One finger of a wafer robot stands on a thin upright beside the robot's hood. A bracket joins that upright to the shelf of a sliding carriage.

Datum: x rearward from the shelf's front dowel, y inboard from the upright's outer face, z from the shelf.

- Shelf: 4 mm dowels 6 mm high at x 0 and 54, y 0; M4 threads at x 8 and 55, y −10.5.
- Upright: 6 mm thick, underside at z 19. M3 threads at x 10, 23, 43 and 56, z 36.5.
- The upright slides on from the front and must return to the same place. A 3 mm pin stands 2 mm out of its outer face at x −7, z 27.
- A 1.2 mm optical fibre runs down at x 33, y 4.1.
- The hood's side is at y 7.
- Load: arm 0.7 kg, centred 90 mm forward; wafer 0.2 kg, 262 mm forward and 75 mm inboard.
- 200 a year.

The load is light but far out: (0.7 × 90 + 0.2 × 262) × 9.81 gives 1.1 N m forward. A stiff, well located seat matters more than strength, so I mill one piece of aluminium 6061-T6.

It is a wedge, 23 mm deep at the foot and 41 mm high. The upright stands on a 6 mm step at z 19 and leans against the wall outside it. The wedge also widens upward, from 71 to 103 mm, for a long hold on the upright. Near the top the wall is milled to 2.5 mm, as flat seats for four M3 screws.

A groove in the wall is open at the front and stops the upright's pin, so the arm returns to its place. A second groove lets the fibre down the step's inboard face. The M4 heads sit in pockets open to the outside. One dowel has a hole and the other a slot, which forgives a small error in their spacing.

CAD program (CadQuery, mm):

```python
"""Angled bracket. A wedge on the single carriage's shelf; the upright stands on its step.

The brief's datum lies at x 132, y -75, z 289 here; the axes point the same ways.
"""

import cadquery as cq

LEAD_IN = 0.4
PILOT = 0.6
SLIP = 0.02
DOWEL_SLOT, DOWEL_ROOM = 2, 0.5  # a slot for a second dowel: between its centres, and past the dowel's end
SHELF_Z = (272, 289)
UPRIGHT_Y = (-75, -69)
UPRIGHT_LOW = 308
BRACKET_TOP, BRACKET_X, BRACKET_FOOT_X, BRACKET_Y, BRACKET_LIP = 330, (97, 200), (123, 194), -92, 2.5
SCALLOP = (7.5, 3)  # width and corner radius of the openings over the bracket's screws
FIBRE_X = (82, 165)
FIBRE_GROOVE = (3.5, 2.8)
METRIC = {3: (0.5, 2.5, 3.4, 6, 5.5, 2.5), 4: (0.7, 3.3, 4.5, 7.5, 7, 3)}

lip = UPRIGHT_Y[0] - BRACKET_LIP
BRACKET_SCREWS = [(x, -85.5) for x in (140, 187)]
BRACKET_SCREW_GRIP = 4
BRACKET_PINS = [(x, -75) for x in (132, 186)]
BRACKET_PIN_D, BRACKET_PIN_OUT = 4, 6
UPRIGHT_SCREWS = [(x, 325.5) for x in (142, 155, 175, 188)]
UPRIGHT_STOP = (125, 316)
UPRIGHT_STOP_D, UPRIGHT_STOP_OUT = 3, 2


def oblong(xs, ys, zs, radius=0):
    """A block over the spans, with its edges along y rounded."""
    (x0, x1), (y0, y1), (z0, z1) = xs, ys, zs
    block = cq.Workplane("XY", origin=(x0, y0, z0)).box(x1 - x0, y1 - y0, z1 - z0, centered=False)
    return block.edges("|Y").fillet(radius) if radius else block


def seat(point, d, depth, pilot):
    """A close bore with a lead-in, from the point up; it is reamed and blind, with its pilot hole beyond."""
    r = d / 2
    return (
        cq.Workplane("XZ", origin=point)
        .polyline([(0, 0), (r + LEAD_IN, 0), (r, LEAD_IN), (r, depth),
                   (r - 0.1, depth), (r - 0.1, depth + pilot), (0, depth + pilot)])
        .close()
        .revolve(360, (0, 0), (0, 1))
    )


bracket = (
    cq.Workplane("YZ", origin=(BRACKET_X[0], 0, 0))
    .polyline([(BRACKET_Y, SHELF_Z[1]), (UPRIGHT_Y[1], SHELF_Z[1]), (UPRIGHT_Y[1], UPRIGHT_LOW),
               (UPRIGHT_Y[0], UPRIGHT_LOW), (UPRIGHT_Y[0], BRACKET_TOP),
               (lip, BRACKET_TOP), (BRACKET_Y, SHELF_Z[1] + 1)])
    .close()
    .extrude(BRACKET_X[1] - BRACKET_X[0])
)
sides = (
    cq.Workplane("XZ", origin=(0, UPRIGHT_Y[1], 0))
    .polyline([(BRACKET_FOOT_X[0], SHELF_Z[1]), (BRACKET_FOOT_X[1], SHELF_Z[1]),
               (BRACKET_X[1], BRACKET_TOP), (BRACKET_X[0], BRACKET_TOP)])
    .close()
    .extrude(UPRIGHT_Y[1] - BRACKET_Y)
)
bracket = bracket.intersect(sides)

for xs in ((135, 161), (166, BRACKET_X[1] + 10)):
    bracket = bracket.cut(oblong(xs, (BRACKET_Y, lip), (321.5, BRACKET_TOP + 10), 3.5))

x, z = UPRIGHT_STOP  # the groove's end stops the upright's pin
width = UPRIGHT_STOP_D + 0.6
bracket = bracket.cut(
    cq.Workplane("XZ", origin=(0, UPRIGHT_Y[0], 0))
    .center(x - 15.3, z)
    .slot2D(30 + width, width)
    .extrude(UPRIGHT_STOP_OUT + 0.3)
)

wide, deep = FIBRE_GROOVE
bracket = bracket.cut(
    oblong((FIBRE_X[1] - wide / 2, FIBRE_X[1] + wide / 2), (UPRIGHT_Y[1] - deep, UPRIGHT_Y[1]), (SHELF_Z[1], UPRIGHT_LOW))
)

# Counterbored clearance holes, open to the front above the screws' seats
seat_z = SHELF_Z[1] + BRACKET_SCREW_GRIP
bracket = bracket.cut(
    cq.Workplane("XY", origin=(0, 0, SHELF_Z[1]))
    .pushPoints(BRACKET_SCREWS)
    .circle(METRIC[4][2] / 2)
    .extrude(BRACKET_SCREW_GRIP)
)
bracket = bracket.cut(
    cq.Workplane("XY", origin=(0, 0, seat_z))
    .pushPoints(BRACKET_SCREWS)
    .circle(METRIC[4][3] / 2)
    .extrude(40)
)
for x, y in BRACKET_SCREWS:
    bracket = bracket.cut(
        oblong((x - SCALLOP[0] / 2, x + SCALLOP[0] / 2), (BRACKET_Y, y), (seat_z, BRACKET_TOP), SCALLOP[1])
    )

bracket = bracket.cut(
    cq.Workplane("XZ", origin=(0, UPRIGHT_Y[0], 0))
    .pushPoints(UPRIGHT_SCREWS)
    .circle(METRIC[3][2] / 2)
    .extrude(BRACKET_LIP)
)

# A reamed hole slips over the first dowel and a blind slot over the second.
# The slot points at the hole, so their distance may be off.
first, second = BRACKET_PINS
bore = BRACKET_PIN_D + SLIP
bracket = bracket.cut(seat((*first, SHELF_Z[1]), bore, BRACKET_PIN_OUT + 0.7, PILOT))
bracket = bracket.cut(
    cq.Workplane("XY", origin=(*second, SHELF_Z[1]))
    .slot2D(DOWEL_SLOT + bore, bore)
    .extrude(BRACKET_PIN_OUT + DOWEL_ROOM)
)

result = bracket
```
